A power cable enters a small metal box on a motor, and the gap round it must keep out oil mist and water jets, to IP65. We need 20,000 of these seals a year. Datum: the box's rim, which lies on a flat rubber gasket, and the outer face of its front wall.

- Cable: round, 6 across, its axis 3.7 above the rim, square to the wall.
- Opening in the wall: from the rim up to the roof at 7.2, 9 wide at the rim, sides sloping in by 3 degrees. The wall is 1.6 thick at the rim.
- Behind the wall: free up to a metal cradle, which hangs from the roof on both sides of the cable and ends 1.8 above the rim. Wall and cradle are drafted. Measured from the outer face at the rim, the cradle stands at 4.85 at its foot and at 4.57 at the roof, where the wall's inner face is at 2.04.

The cable is threaded through first, and the box then comes down over it. Cable pull is taken elsewhere, but the seal must not work its way out.

The seal works by being too big for its place. It is NBR, for the oil, compression moulded.

The bore is 5.6 mm on a 6 mm cable. The outside is 7.4 mm high under a 7.2 mm roof, and the neck is 9.4 mm wide in the 9 mm opening. So when the box comes down, it presses the rubber onto the cable, the roof and the gasket at once. The neck's sides slope by 3 degrees like the opening, which lets the box wedge it tight without rolling it.

Behind the wall a flange 12 mm wide and 3 mm thick keeps it from being drawn out. Neck and flange together are 4.75 mm long, so the cradle, 0.1 mm behind at its foot, stops it from being pushed in. At the roof, wall and cradle leave only 2.5 mm for the 3 mm flange and nip it there; the rubber can bulge sideways, where it is free. About 0.9 mm of rubber is left above and below the bore.

CAD program (build123d, mm):

```python
"""Power grommet. Built along its bore: y runs up from the box's rim, z = 0 is the wall's outer face, and the box's inside lies toward -z. The box squeezes it onto the cable, and its flange holds it behind the wall."""

from build123d import *

CORE_DRAFT = 3
BOX_H = 8.8
BOX_WALL = 1.6
GROMMET_W, GROMMET_NECK, GROMMET_FLANGE_W, GROMMET_FLANGE_L = 9, 1.75, 12, 3
LEAD_D = 6
GRIP = 0.4
LEAD_UP = 3.7

high = BOX_H - BOX_WALL + 0.2
with BuildPart() as grommet:
    with BuildSketch():
        Trapezoid(GROMMET_W + GRIP, high, 90 - CORE_DRAFT, align=(Align.CENTER, Align.MIN))
    extrude(amount=-GROMMET_NECK)
    with BuildSketch(Plane.XY.offset(-GROMMET_NECK)):
        Rectangle(GROMMET_FLANGE_W, high, align=(Align.CENTER, Align.MIN))
    extrude(amount=-GROMMET_FLANGE_L)
    with Locations((0, LEAD_UP)):
        Hole((LEAD_D - GRIP) / 2)

result = grommet.part
```
